In our tap-off unit, always-live conductors must be kept apart from the fitter's cable space. On the live side, the phase bars have epoxy between their joints; a lid covers the joints at the plug, and an apron guards those at the switch. Please design the partition; 2,000 a year.

Datum: x from the box's middle, z from the floor's underside. The partition stands 12 mm beyond the seam between the two covers, on the cable side, and should back that seam where it can. The side walls' inner faces are at x ±207.5, with flanges reaching in to ±189 on the floor and ±175 at the top. The floor is 1.5 mm thick; the covers' undersides are at z 213.5.

These pass through it:
- a switch base 173 mm wide, centred at x 36, underside at z 137
- earth and neutral bars 25 mm wide, at x -120 and -78, undersides at z 137 and 177
- a sliding bolt plate, x 123.5 to 139.5, z 175 to 178, whose side nose reaches x 164
- on each side wall, a handle's backing plate, 36 mm high and 2 mm thick, centred at z 133.

A barrier between live bars and a fitter's hands should be earthed and firmly fixed. I make it of 1.5 mm DC01, laser-cut and bent, so that it can be spot-welded to floor and walls and coated with them.

Flanges 20 mm wide at the sides and foot give the weld laps. The foot flange ends at x ±187, 2 mm clear of the side walls' own flanges. The top flange turns the other way, under the seam, and backs both covers' edges on each side of the gap, from x -173 to -136 and from 143 to 173. Nearer the switch the seam is unbacked.

One gap, x -136 to 143 and open at the top, lets switch and bars be lowered in from above. Its lower edge is at z 136, 1 mm under the switch base and the earth bar.

Beside the base the gap stays open, 85 mm wide on the left and 20 mm on the right, but for the bars and the bolt plate. It is 77 mm high, so a hand can pass on the left, and the partition alone doesn't keep the fitter off the live side. The phase bars' epoxy, the lid and the apron must all be in place before the trunking is live, and nobody may reach through the gap while it is.

A slot 9 mm high runs from the gap to x 167, which leaves the 3 mm nose 3 mm of room above, below and at its end. Notches 39 mm high and 4 mm deep in the side edges clear the handles' backing plates.

CAD program (OpenSCAD, mm):

```openscad
// Partition. Stands between plug and cable space; the switch and the bars pass through the gap in its top, the interlock slide's nose through a slot

$fn = 96;
eps = 0.01;

SHEET = 1.5;
PLATE = 2;
HEAVY = 3;
COVER_W = 424;
TOP = 370;
FLOOR = 155;
SIDE = 3;
HALF = COVER_W / 2 - SIDE;
WALL_H = TOP - SHEET - FLOOR;
LAP = 20;
LUG_X = 175;
PARTITION_Y = 282;
PARTITION_GAP = [-136, 143];
SIDE_HANDLE_Z = 288;
HANDLE_PLATE = [120, 36];  // backs a side handle
SWITCH_X = 36;
BASE_DEPTH = 78;
BRIDGE_Z = TOP - BASE_DEPTH;
SLIDE_X = SWITCH_X + 95.5;
SLIDE_Z = TOP - 40;
NOSE_OVER = 7;
NOSE_ROOM = 3;
LATCH_X = 157;
CORNER_R = 2;

// Rectangle from the origin with its corner there rounded.
module round_corner(a, b, r) {
    hull() {
        translate([r, r]) circle(r);
        translate([r, 0]) square([a - r, b]);
        translate([0, r]) square([a, b - r]);
    }
}

// Bent sheet: outer corner at the origin, legs along +x and +y.
module bend(a, b) {
    difference() {
        round_corner(a, b, 2 * SHEET);
        translate([SHEET, SHEET]) round_corner(a, b, SHEET);
    }
}

// Profile in y and z, extruded along x, centred.
module along_x(width) {
    rotate([90, 0, 90])
        linear_extrude(width, center = true) children();
}

module rounded(size, r) {
    offset(r = r) offset(delta = -r) square(size);
}

module sheet() {
    // wall with a lap at each side
    translate([0, 0, 3 * SHEET])
        linear_extrude(WALL_H - 5 * SHEET)
            for (side = [0, 1])
                mirror([side, 0])
                    translate([SHEET - HALF, PARTITION_Y]) bend(HALF, LAP);

    // bottom lap
    along_x(2 * (HALF - LAP - 2))
        translate([PARTITION_Y, SHEET]) bend(LAP, WALL_H / 2 - SHEET);

    // top lap
    along_x(2 * (LUG_X - 2))
        translate([PARTITION_Y + SHEET, WALL_H])
            rotate(180) bend(LAP + SHEET, WALL_H / 2);
}

module openings() {
    // gap, open at the top
    translate([PARTITION_GAP[0], BRIDGE_Z - FLOOR - 1])
        rounded([PARTITION_GAP[1] - PARTITION_GAP[0], WALL_H], CORNER_R);

    // slot for the slide's nose, open to the gap
    translate([SLIDE_X, SLIDE_Z - FLOOR - NOSE_ROOM])
        rounded([LATCH_X + NOSE_OVER + NOSE_ROOM - SLIDE_X, HEAVY + 2 * NOSE_ROOM], CORNER_R);

    for (side = [-HALF, HALF])  // room for the handle plates
        translate([side, SIDE_HANDLE_Z - FLOOR])
            square([4 * PLATE + 2 * SHEET, HANDLE_PLATE[1] + 3], center = true);
}

difference() {
    sheet();
    translate([0, PARTITION_Y, 0])
        rotate([90, 0, 0])
            linear_extrude(2 * (LAP + eps), center = true) openings();
}
```
